These wheels carry and guide a cart on one steel rail, in and out of a wet blasting cabinet. Plain wheels run on the other rail. 100 a year.

Datum: wheel centre, with the axle level.
- Rail: 10 wide, its top 45 below the axle. A stop, also 10 wide, meets the tread at axle height.
- Two bearings 15 x 32 x 9, their outer faces at 13 to each side. Beyond each, with 1 mm between, sits a seal or cap 32 across and 7 wide.
- The cart's frame begins 25 inboard.
- The cart passes a notch: everything lower than 23 below the axle must stay within 17 outboard, and everything below the rail's top within 17 inboard.
- Load up to 900 N, at walking pace.
- Slurry, glass beads, no lubrication of the rail.

Acetal doesn't rust, runs quietly on a wet rail and turns easily from rod, which suits 100 a year.

The tread is 90 mm across, as the rail's height asks. Flanges 102 mm across guide it. The groove is 13 mm wide at the tread and opens to 17, so the 10 mm rail has 1.5 mm of play each side and finds its way in. The same groove lets the stop reach the tread. The rim is 26 mm wide and passes the notch with 4 mm to each side.

The hub is only 40 mm across, so it clears the notch's upper edge by 3 mm while it runs out to 21 mm each side for seal and cap. A rib 8 mm thick parts the bearings. The seats are 0.08 mm under size, because plastic needs a firm press.

900 N on 10 mm of rail gives a contact pressure of about 45 MPa. Acetal bears that, but flattening under a long-parked load should be tested.

The part in OpenSCAD (millimetres):

```openscad
// Cart wheel. Its flanges guide the cart on the front rail.
// The origin is the wheel's centre. The wheel is drawn lying flat, with the axle along z.

$fn = 180;

WHEEL_D = 90;
WHEEL_FLANGE = 102;
WHEEL_W = 26;
WHEEL_GROOVE = 15;
WHEEL_HUB_D = 40;  // it holds a lip seal inboard of the bearings, and a cap outboard
WHEEL_HUB_W = 42;
WHEEL_PRESS = 0.08;  // on the bearings, which also hold the wheel's rib between them
WHEEL_BEARING = [15, 32, 9];

side = WHEEL_W / 2;
tip = WHEEL_FLANGE / 2;

// A wheel with a bearing seat at each side of its rib. rim: the [radius, height] from the tread to one face.
module turned_wheel(rim) {
    seat = (WHEEL_BEARING[1] - WHEEL_PRESS) / 2;
    hub = WHEEL_HUB_W / 2;
    half = concat(rim, [
        [WHEEL_HUB_D / 2, side],
        [WHEEL_HUB_D / 2, hub],
        [seat + 0.5, hub],
        [seat, hub - 1],
        [seat, side - WHEEL_BEARING[2]],
        [14, side - WHEEL_BEARING[2]]
    ]);
    rotate_extrude()
        polygon(concat(half, [for (i = [len(half) - 1 : -1 : 0]) [half[i][0], -half[i][1]]]));
}

turned_wheel([
    [WHEEL_D / 2, WHEEL_GROOVE / 2 - 1],
    [tip, WHEEL_GROOVE / 2 + 1],
    [tip, side - 1],
    [tip - 1, side]
]);
```
